Anyone, also a stranger, must be able to stop a robotic mower by striking this bar on its top; 30,000 are needed a year. Heights count from the chassis' top face, x from the centre line. Two normally closed switches stand at x = ±17 with their plungers' tips at +16.8 mm; each takes 3 N and opens after 1 mm. If either opens, even for a moment, the mower stops and stays stopped until its START key is pressed. At x = ±40 are guide towers, 12.6 mm across and 14 mm high, with 8.6 mm bores down to +1 mm. Round each stands a spring, 16 mm across and 37 mm long when free, with a rate of 0.43 N/mm. The bar comes up through an opening 126 mm wide, and 41 mm long in its middle and 37 at its ends, in a panel whose top is at +31 mm, and ribs under the panel at x = ±66.5 end at +19 mm. It lies in sun, rain and grass dust.

It has to be seen, found and struck anywhere along its length. The bar is therefore red, 124 mm wide, and arched up to +40 mm, about 9 mm above the panel. ASA keeps its colour in the sun, and a 2.2 mm shell is enough.

Two hollow 8 mm posts run in the guides. They stand 80 mm apart, so that a blow on one end doesn't jam the bar. After 4 mm they meet the bottom of their bores, which spares the switches.

Crossed ribs seat the springs at +29 mm, 8 mm shorter than free: 2 × 0.43 × 8 = 7 N holds the bar up, with an ear at each end under the panel's ribs. Further crossed ribs end 0.2 mm above the plungers, so the switches open after 1.2 mm, at about 14 N: a light blow, but more than a falling twig. Even if the bar tilts, one switch is enough to stop the mower.

CAD program (build123d, mm):

```python
"""Stop bar. x: across, from the centre line; y: from the mower's nose to its tail; z: up from the lawn, with the chassis' top face at z = 222."""

import math
from build123d import *

DRAFT = math.tan(math.radians(1.2))
RIB_DRAFT = math.tan(math.radians(0.6))
TRIM = 2.2  # wall of small trim
STOP = [(0, 488.5), (62, 488.5, 3), (62, 521, 9), (0, 525, 250)]
STOP_TOP = 262
STOP_ARCH = 330
STOP_BEVEL = 252
STOP_FOOT = 239
STOP_POST = (40, 505)
STOP_POST_D, STOP_POST_END, STOP_SEAT, STOP_EAR = 8, 227, 251, 2
LID_Z = 163
DECK_Z = 207
CONSOLE_Z = 222
COVER_FITTINGS = {"Small socket": (12, [(72, 288, DECK_Z), (-72, 288, DECK_Z), (-48, 290, DECK_Z), (0, 97, LID_Z)]),  # lamps, rain electrodes, charging contacts
                  "Lidar socket": (16, [(50, 267, DECK_Z)]), "Camera socket": (16, [(-50, 267, DECK_Z)]),
                  "Stop switch": (12, [(17, STOP_POST[1], CONSOLE_Z), (-17, STOP_POST[1], CONSOLE_Z)]), "Main switch": (20, [(46, 392, CONSOLE_Z)])}


def whole(half):
    """The whole of a symmetric outline."""
    return [*half, *((-p[0], *p[1:]) for p in reversed(half) if p[0])]


def both(places):
    """Each place on the left and on the right."""
    return [(side * p[0], *p[1:]) for p in places for side in (1, -1)]


def oblong(u0, u1, v0, v1, radius=0):
    return [(u0, v0, radius), (u1, v0, radius), (u1, v1, radius), (u0, v1, radius)]


def bends(points):
    """Each corner with its radius, the way in, the way out and the angle that it turns by."""
    for a, b, c in zip(points[-1:] + points[:-1], points, points[1:] + points[:1]):
        way_in, way_out = Vector(b[0] - a[0], b[1] - a[1]).normalized(), Vector(c[0] - b[0], c[1] - b[1]).normalized()
        yield Vector(*b[:2]), b[2] if len(b) > 2 else 0, way_in, way_out, math.atan2(way_in.cross(way_out).Z, way_in.dot(way_out))


def grown(points, by):
    """The outline moved outward."""
    hand = math.copysign(1, sum(bend[4] for bend in bends(points)))
    out = []
    for at, radius, way_in, way_out, turn in bends(points):
        at += Vector(way_in.Y + way_out.Y, -way_in.X - way_out.X) * (hand * by / (1 + math.cos(turn)))
        out.append((at.X, at.Y, radius and max(radius + by * hand * math.copysign(1, turn), 0.3)))
    return out


def outline(points):
    """The closed wire through the corners, rounded where they have a radius."""
    stops, edges = [], []
    for at, radius, way_in, way_out, turn in bends(points):
        if abs(turn) > 1e-6:
            reach = radius * math.tan(abs(turn) / 2)
            stops.append((at - way_in * reach, way_in, at + way_out * reach))
    for (start, way, end), following in zip(stops, stops[1:] + stops[:1]):
        if (end - start).length > 1e-6:
            edges.append(Edge.make_tangent_arc(start, way, end))
        edges.append(Edge.make_line(end, following[0]))
    return Wire(edges)


def lofted(plans, on=Plane.XY):
    """A ruled solid through outlines, given by height."""
    return Solid.make_loft([on.offset(height) * outline(points) for height, points in plans.items()], ruled=True)


def slab(points, start, end, taper=0.0, on=Plane.XY):
    """The outline at start, carried to end and drawn in by taper a millimetre."""
    if not taper:
        return Solid.extrude(on.offset(start) * Face(outline(points)), on.z_dir * (end - start))
    return lofted({start: points, end: grown(points, -taper * abs(end - start))}, on)


def turned(profile, at=(0, 0, 0), way=(0, 0, 1)):
    """A profile (radius, height) turned about an axis."""
    return Plane(at, z_dir=way).location * Solid.revolve(Plane.XZ * Face(outline(profile)), 360, Axis.Z)


def peg(x, y, d, start, end, taper=DRAFT, on=Plane.XY):
    """A round peg or hole, d across at start; it narrows toward end, or widens if taper is negative."""
    base = Plane(on.from_local_coords((x, y, start)), x_dir=on.x_dir, z_dir=on.z_dir * math.copysign(1, end - start))
    length = abs(end - start)
    return Solid.make_cone(d / 2, d / 2 - taper * length, length, base) if taper else Solid.make_cylinder(d / 2, length, base)


def ring(inner, outer, start, end, taper=0.0, at=(0, 0, 0), way=(0, 0, 1)):
    """A ring between two radii; both walls draw in from start to end."""
    lean = taper * abs(end - start)
    return turned([(inner, start), (outer, start), (outer - lean, end), (inner + lean, end)], at, way)


def creases(body, hollow=True, where=None, bend=50):
    """The inside edges of a body, or its outside ones, that turn by more than bend; where picks them by their middle."""
    sides, found = {}, []
    for face in body.faces():
        for edge in face.edges():
            sides.setdefault(edge, []).append((face, edge))
    for (face, edge), *others in sides.values():
        at = edge @ 0.5
        if others and (not where or where(at)):
            near, far = face.normal_at(at), others[0][0].normal_at(at)
            if near.get_angle(far) > bend and (near.cross(far).dot(edge % 0.5) < 0) == hollow:
                found.append(edge)
    return found


def blended(body, radius, hollow=True, where=None, bend=50):
    """The body with these edges rounded."""
    return body.solid().fillet(radius, creases(body, hollow, where, bend))


def over(height):
    return lambda at: at.Z > height + 0.01


def stop_arch(sunk=0.0):
    return peg(0, STOP_TOP - STOP_ARCH, 2 * (STOP_ARCH - sunk), -470, -540, 0, Plane.XZ)


def stop_body(sunk=0.0):
    plan = lambda by: [(x, y, max(radius, sunk)) for x, y, radius in grown(whole(STOP), -sunk - by)]
    return lofted({STOP_FOOT - sunk: plan(0), STOP_BEVEL: plan(0.4), 266: plan(6)}) & stop_arch(sunk)


cross = lambda x, y, reach, z: [slab(oblong(x - a, x + a, y - b, y + b), z, 270, -RIB_DRAFT) for a, b in ((reach, 0.7), (0.7, reach))]
with BuildPart() as bar:
    add(stop_body() - blended(stop_body(TRIM), TRIM / 2, False, over(STOP_BEVEL)))
    for x, y in both([STOP_POST]):
        post = ring(STOP_POST_D / 2 - 1.5, STOP_POST_D / 2, STOP_POST_END, 270, -0.009, (x, y, 0))
        add(post.fuse(*(seat - peg(x, y, STOP_POST_D - 1, STOP_SEAT, 270, 0) for seat in cross(x, y, 9, STOP_SEAT))) & stop_arch(1))
        add(slab(oblong(math.copysign(61, x), math.copysign(69, x), y - 8, y + 8), STOP_FOOT, STOP_FOOT + STOP_EAR))  # the ear under the panel
    add([rib & stop_arch(1) for x, y, _ in COVER_FITTINGS["Stop switch"][1] for rib in cross(x, y, 5, STOP_FOOT)])  # these press the switches

result = bar.part
```
